If a travelling bridge overruns its limit switch, rubber buffers on it must strike something solid at each end of each rail. That is this part's job.

- It stands on the upright face of a milled steel pad, 10 mm thick. Take that face as datum.
- Free height on the pad: 24 mm, between its lower edge and a shoulder that stands out 3 mm.
- The buffer is 20 mm across. Its axis runs parallel to the pad, 40 mm out from the face and level with the middle of the free height, within 1 mm.
- Impact: up to 4 kN from either direction along the rail.
- Nothing limits it outward up to 75 mm.
- It must come off so that the bridge can be slid off its rails.
- Glass dust, no repainting.
- 600 a year.

A round post needs no alignment, so I turn it from 22 mm bar, which fits the 24 mm height. It is 61 mm long and so reaches 11 mm past the buffer's outer edge.

One M10 screw runs through an 11 mm bore into the pad. The impact tips the post with 4 kN x 40 mm = 160 N m. Tightened to about 25 kN, the screw would resist with 25 kN x 11 mm = 275 N m before the post rolled over its rim, if that rim did not yield. A thinner post would lose that lever directly.

S235 turns and plates easily. In the worst crash the foot's rim yields: 160,000/980 = 163 MPa of bending exceeds the 88 MPa from the screw, so the far side lifts and the near rim bears about 300 MPa, against the 235 MPa of S235. As it yields, the screw's lever shrinks from 11 to about 6.7 mm, and 25 kN x 6.7 mm = 168 N m still holds the 160 N m, but barely; the stop is then replaced. The post is parted off and faced to length, because its end is the seat. The outer rim has a 1 mm chamfer. Zinc plating replaces paint, which would chip at the first blow.

The part in OpenSCAD (millimetres):

```openscad
// Y stop. Origin: the middle of its outer end, under the screw's head. Z points away from the pad, whose face lies at z = -61.

$fn = 96;

CLEARANCE = 11;
LEAD_IN = 0.5;
// a round post on the pad, at each end of the rail
Y_STOP_D = 22;
Y_STOP_L = 61;

module stop() {
    r = Y_STOP_D / 2;
    bore = CLEARANCE / 2;
    c = 2 * LEAD_IN;

    rotate_extrude()
        polygon([
            [bore, -Y_STOP_L],
            [r, -Y_STOP_L],
            [r, -c],
            [r - c, 0],
            [bore, 0]
        ]);
}

stop();
```
